A dart magazine must advance by one chamber for each turn of a drive shaft. Design the piece that pushes it; 150,000 a year.

Datum: the shaft's axis, with distances ahead, up and aside.
- On the shaft sits an eccentric of 13.6 mm with a throw of 4 mm, 11.3 to 14 mm aside.
- A fixed pin of 3 mm stands 27 mm behind and 9 mm up.
- The magazine's axis runs fore and aft, 3.5 mm below the shaft. Six round pegs, 7 mm across and 5 mm long, stand on its back on a radius of 17 mm. Their free ends are 38 mm ahead.
- A peg must go from 8.5 mm below the magazine's axis to 8.5 mm above it, 14.7 mm aside. The piece must return without touching the next peg.
- Turning takes about 2 N at a peg. If a child holds the magazine, the stalled motor can push with some 63 N until its fuse trips.

A plate that rides on the eccentric and slides on the pin makes the whole motion: its finger goes in, up, out and down. The finger is 67 mm from the pin and the eccentric 28 mm, so 8 mm of stroke becomes 8 x 67 / 28 = 19 mm, enough for the peg's 17 mm.

It is acetal, 2.5 mm thick, for its low friction on all three contacts. The ring has 0.2 mm of play on the eccentric and a 2 mm wall. The slot is 3.2 mm wide and lets the pin run 4.3 mm each way. At the tip the finger is 6.2 mm wide, to reach the pegs, and a bevel leads it under them.

Behind the tip the section is 2.5 x 2.8 mm. Work bends it to 6 MPa, but 63 N would mean about 180 MPa and break it. No fuse prevents that: it needs time to heat, and the full push comes first. So on an eccentric fixed to its shaft the pawl fails when the magazine is held, at nearly three times acetal's strength of some 65 MPa. Before the pawl is made, the eccentric's designer must therefore provide a clutch between it and the shaft that slips at 0.05 N m and catches at one angle only, to keep its timing. That leaves 0.05 / 0.004 x 28 / 67 = 5 N at a peg, against 2 N of work, and 15 MPa in the finger. Like the 63 N, that holds in mid-stroke. Where the finger first meets a peg, each degree of turn lifts it only about half as far, so the same torque gives some 10 N and 30 MPa. Near the top the push rises further, until the finger bends enough to let the eccentric past. The slip must be tested with the magazine held at each of these places. The clutch has room beside the pawl, which is flat on that side: from 2.5 to 11.3 mm aside, and up to 13 mm across. It must go on after the pawl: to get onto the eccentric, the pawl's ring of 13.8 mm has to stand 4 mm off the shaft's axis, and there it passes only over a neck of less than 2 x (6.9 - 4) = 5.8 mm. The model below draws the pawl alone.

CAD program (CadQuery, mm):

```python
"""Pawl. Rides on the eccentric and slides on a pin behind it, so that its finger goes in, up, out and down.
X runs back, Y up, and aside is -Z. The shaft's axis lies at SECTOR_AT, not at the origin; the ring is drawn centred on it."""

import math
import cadquery as cq

SECTOR_AT = (99, 141.5)
CAM_THROW, CAM_D, CLAW_PIN, CLAW_TIP, CLAW_Z = 4, 13.6, (126, 150.5), (60.8, 133.6), (-13.9, -11.4)


def polar(r, angle, centre=(0, 0)):
    return centre[0] + r * math.cos(math.radians(angle)), centre[1] + r * math.sin(math.radians(angle))


def bearing(a, b):
    return math.degrees(math.atan2(b[1] - a[1], b[0] - a[0]))


CLAW_WAY, CLAW_SPAN = bearing(SECTOR_AT, CLAW_PIN), math.dist(SECTOR_AT, CLAW_PIN)

x, y = CLAW_TIP
tip = [(x + 0.6, y + 0.05), (x, y - 0.6), (x, y - 2.2)]  # its bevel leads it under a peg
travel = 2 * (CAM_THROW + 0.3)
link = CLAW_SPAN - travel / 2  # from the shaft's axis to the near end of the guide
thickness = CLAW_Z[1] - CLAW_Z[0]

pawl = (
    cq.Workplane("XY", origin=(0, 0, CLAW_Z[0]))
    # ring, link and guide
    .moveTo(*SECTOR_AT)
    .circle((CAM_D + 4.2) / 2)
    .extrude(thickness)
    .moveTo(*polar(link / 2, CLAW_WAY, SECTOR_AT))
    .slot2D(link + 4.4, 4.4, CLAW_WAY)
    .extrude(thickness)
    .moveTo(*CLAW_PIN)
    .slot2D(travel + 6.6, 6.6, CLAW_WAY)
    .extrude(thickness)
    # arm
    .polyline([*tip, (x + 10, y - 2.2), (SECTOR_AT[0], SECTOR_AT[1] - 4), (SECTOR_AT[0], SECTOR_AT[1] + 2), (x + 10, y + 0.6)])
    .close()
    .extrude(thickness)
    # openings for the eccentric and the pin
    .moveTo(*SECTOR_AT)
    .circle((CAM_D + 0.2) / 2)
    .cutBlind(thickness)
    .moveTo(*CLAW_PIN)
    .slot2D(travel + 3.2, 3.2, CLAW_WAY)
    .cutBlind(thickness)
    # finger
    .polyline([*tip, (x + 7, y - 2.4), (x + 7, y)])
    .close()
    .extrude(-17.6 - CLAW_Z[0], taper=0.6)
)

result = pawl
```
